Grippers screw onto this piece, at the very end of a small teaching robot. The tool side must follow ISO 9409-1-50-4-M6: four M6 threads on a 50 mm circle, a Ø31.5 centring recess and a Ø6 dowel hole on the same circle.

On the other side it sits on a Ø70 cup and is held by four M3 screws on Ø62, the first 22.5° from the dowel. The cup's bore is Ø52.1; a bearing ring that must stay free lies 2.4 mm down in it. A fixed hub, Ø43.4, ends 0.5 mm below the cup's rim and must not be touched.

The payload is 0.25 kg, and the joint can stall at 5.5 N m. Students change grippers often, so the threads must last. Quantity: 100 a year.

Threads in printed plastic would not survive frequent gripper changes, so the tool screws go into brass M6 inserts, melted into Ø8 holes 7.5 deep. That depth sets the plate at 9 mm, with 1.5 left under the holes. At stall each insert takes 5.5 / (4 × 0.025) = 55 N sideways, about 1 MPa on the plastic.

The plate is Ø70 like its cup, in PLA, printed with the tool face on the bed. The centring recess is 6 deep and leaves a 3 mm floor, which closes the joint.

A ring on the back, Ø51.7 outside and 1.9 high, centres the flange in the cup's bore and stops 0.5 short of the bearing. It is Ø47.4 inside, so it clears the fixed hub by 2 mm all round. The M3 screws are countersunk, so nothing stands proud under a gripper. Turned 22.5° from the tool pattern, their heads keep 5 mm from the nearest insert hole.

The model, in build123d:

```python
"""Tool flange."""

import math
from build123d import *

BARREL_D = 70  # outside of the cup and of this flange
LEAD_IN = 0.4
SLIP = 0.3
M3_HOLE = 3.4
M3_SINK = 6.8
RIM_PCD = 62
DISC_T = 4
DISC_GAP = 0.35
COLLAR_T = 0.6
LOWER_BEARING, UPPER_BEARING = (45, 58, 7), (40, 52, 7)  # 6809 and 6808: bore, outside, width
FOOT_T = 0.8
LIP_T = 2
SPRING_H = 1.5
TEETH_Z = FOOT_T + LOWER_BEARING[2]
DISC_Z = (TEETH_Z + DISC_GAP, TEETH_Z + DISC_GAP + DISC_T + COLLAR_T)
COVER_Z = DISC_Z[1] + DISC_T + DISC_GAP
SPRING_Z = COVER_Z + LIP_T
UPPER_Z = SPRING_Z + SPRING_H
UPPER_TOP = UPPER_Z + UPPER_BEARING[2]
TOOL_CUP_H, TOOL_PLATE_T, TOOL_SPIGOT_BORE = 29.5, 9, 47.4
TOOL_PCD, TOOL_PILOT_D, TOOL_PILOT_H, TOOL_DOWEL_D = 50, 31.5, 6, 6  # ISO 9409-1-50-4-M6
TOOL_INSERT, TOOL_INSERT_HOLE_L = (6, 8, 6.8), 7.5  # thread, hole that its 8.7 knurl melts into, length
R = BARREL_D / 2


def polar(radius, angle):
    return radius * math.cos(math.radians(angle)), radius * math.sin(math.radians(angle))


TOOL_RIM_AT = [polar(RIM_PCD / 2, 22.5 + 90 * k) for k in range(4)]
TOOL_AT = [polar(TOOL_PCD / 2, 45 + 90 * k) for k in range(4)]


def turned(*outline):
    """A body of revolution about z, from (radius, height) corners."""
    with BuildPart() as body:
        with BuildSketch(Plane.XZ):
            Polygon(*outline, align=None)
        revolve(axis=Axis.Z)
    return body.part


def blind_hole(d, depth):
    """A hole down from z = 0, with a lead-in."""
    return turned((0, 0), (0, -depth), (d / 2, -depth), (d / 2, -0.3), (d / 2 + 0.3, 0))


spigot, reach = (UPPER_BEARING[1] - SLIP) / 2, TOOL_CUP_H - UPPER_TOP
with BuildPart() as flange:
    add(turned((0, 0), (TOOL_SPIGOT_BORE / 2, 0), (TOOL_SPIGOT_BORE / 2, -reach), (spigot - LEAD_IN, -reach), (spigot, LEAD_IN - reach), (spigot, 0), (R, 0), (R, TOOL_PLATE_T), (0, TOOL_PLATE_T)))
    with Locations((0, 0, TOOL_PLATE_T)):
        add(blind_hole(TOOL_PILOT_D, TOOL_PILOT_H), mode=Mode.SUBTRACT)
        with Locations(*TOOL_AT):
            add(blind_hole(TOOL_INSERT[1], TOOL_INSERT_HOLE_L), mode=Mode.SUBTRACT)
        with Locations((TOOL_PCD / 2, 0)):
            add(blind_hole(TOOL_DOWEL_D, TOOL_PILOT_H), mode=Mode.SUBTRACT)
        with Locations(*TOOL_RIM_AT):
            CounterSinkHole(M3_HOLE / 2, M3_SINK / 2, TOOL_PLATE_T, 90)

result = flange.part
```
